The turbo pump's drive unit slides into a rack from the front and rests on a slide at each side. Design the right one. Distances run back from the front panel's rear face; heights count from the case's underside.

- The case is flat underneath along its sides and 320 mm deep. Its floor ends 21.9 mm from the face of the rack's uprights.
- Two uprights take the slide, with M5 screws at 105 and 297 mm, 18.1 mm high. The screws come from the uprights' side, and nobody can hold a nut once the slide is in place.
- The strips that take the panel's screws fill the first 3 mm behind the panel.
- The unit weighs an estimated 9 kg, so 44 N rest on this side, at times on a short stretch of it.
- The case's rear edge must find its way on without catching.
- 30 a year, indoors.

An angle does this job: one leg on the uprights, one shelf under the case. It is laser-cut from 1.9 mm DC01, folded and zinc-plated, so there is no paint for the sliding case to scrape off.

The shelf is 34 mm wide. The case's floor ends 21.9 mm from the uprights, so 12 mm of shelf lie under it. If all 44 N rest on 50 mm of the outer edge, the bending stress is 44 x 32 / (50 x 1.9² / 6) = 47 MPa, which DC01 bears.

The upright leg is 30 mm high and has two 6.4 mm holes for pressed-in M5 nuts, so the screws need only one hand, from outside.

At the front the shelf runs on past the leg and ends in a 12 mm lip, bent down by 20°. Its tip lies about 4 mm below the shelf and lifts the case's rear edge on. It stops some 2 mm behind the panel's strips.

The model, in CadQuery:

```python
"""Right drive slide."""

import math
import cadquery as cq

TUBE = 38.1
MID_SHEET = 1.9
UPRIGHT_YS = (109, 301)
SLIDE_LEG = 30
SLIDE_SHELF = 34
SLIDE_FRONT, SLIDE_TAB, SLIDE_LIP, SLIDE_LIP_ANGLE = 25, 3, 12, 20  # the shelf runs on to the panel, and ends in a lead-in
CLINCH_HOLE = {4: 5.4, 5: 6.4}


def rack_slide():
    """Angle on which a rack unit slides in; z = 0 is the angle's underside, 1.9 mm below the case's.

    y = 0 lies midway between the uprights, 201 mm behind the panel's rear face, and y runs forward.
    UPRIGHT_YS and SLIDE_FRONT count back from the frame's front, which lies 4 mm ahead of that face.
    """
    apart, front = UPRIGHT_YS[1] - UPRIGHT_YS[0], sum(UPRIGHT_YS) / 2 - SLIDE_FRONT
    knee, across = front + SLIDE_TAB, (5 * MID_SHEET, SLIDE_SHELF)

    # folded square with an inner radius of one thickness
    angle = (
        cq.Workplane("XZ", origin=(0, knee, 0))
        .moveTo(0, SLIDE_LEG)
        .lineTo(0, 2 * MID_SHEET)
        .tangentArcPoint((2 * MID_SHEET, 0), relative=False)
        .lineTo(SLIDE_SHELF, 0)
        .lineTo(SLIDE_SHELF, MID_SHEET)
        .lineTo(2 * MID_SHEET, MID_SHEET)
        .tangentArcPoint((MID_SHEET, 2 * MID_SHEET), relative=False)
        .lineTo(MID_SHEET, SLIDE_LEG)
        .close()
        .extrude(knee + (apart + TUBE) / 2)
    )

    # only the shelf runs on past the front
    notch = cq.Workplane("XY", origin=(-1, front, -1)).box(
        across[0] + 1, SLIDE_TAB + 1, SLIDE_LEG + 2, centered=False
    )
    holes = (
        cq.Workplane("YZ")
        .pushPoints([(y, SLIDE_LEG - 10) for y in (-apart / 2, apart / 2)])
        .circle(CLINCH_HOLE[5] / 2)
        .extrude(MID_SHEET)
    )

    def bend(radius, degrees):
        turn = math.radians(degrees)
        return knee + radius * math.sin(turn), -MID_SHEET + radius * math.cos(turn)

    # lead-in, bent down from the end of the shelf
    lip = (
        cq.Workplane("YZ", origin=(across[0], 0, 0))
        .moveTo(knee, 0)
        .threePointArc(bend(MID_SHEET, SLIDE_LIP_ANGLE / 2), bend(MID_SHEET, SLIDE_LIP_ANGLE))
        .polarLine(SLIDE_LIP, -SLIDE_LIP_ANGLE)
        .polarLine(MID_SHEET, 90 - SLIDE_LIP_ANGLE)
        .polarLine(SLIDE_LIP, 180 - SLIDE_LIP_ANGLE)
        .threePointArc(bend(2 * MID_SHEET, SLIDE_LIP_ANGLE / 2), (knee, MID_SHEET))
        .close()
        .extrude(across[1] - across[0])
    )
    return angle.cut(notch).cut(holes).union(lip)


result = rack_slide()
```
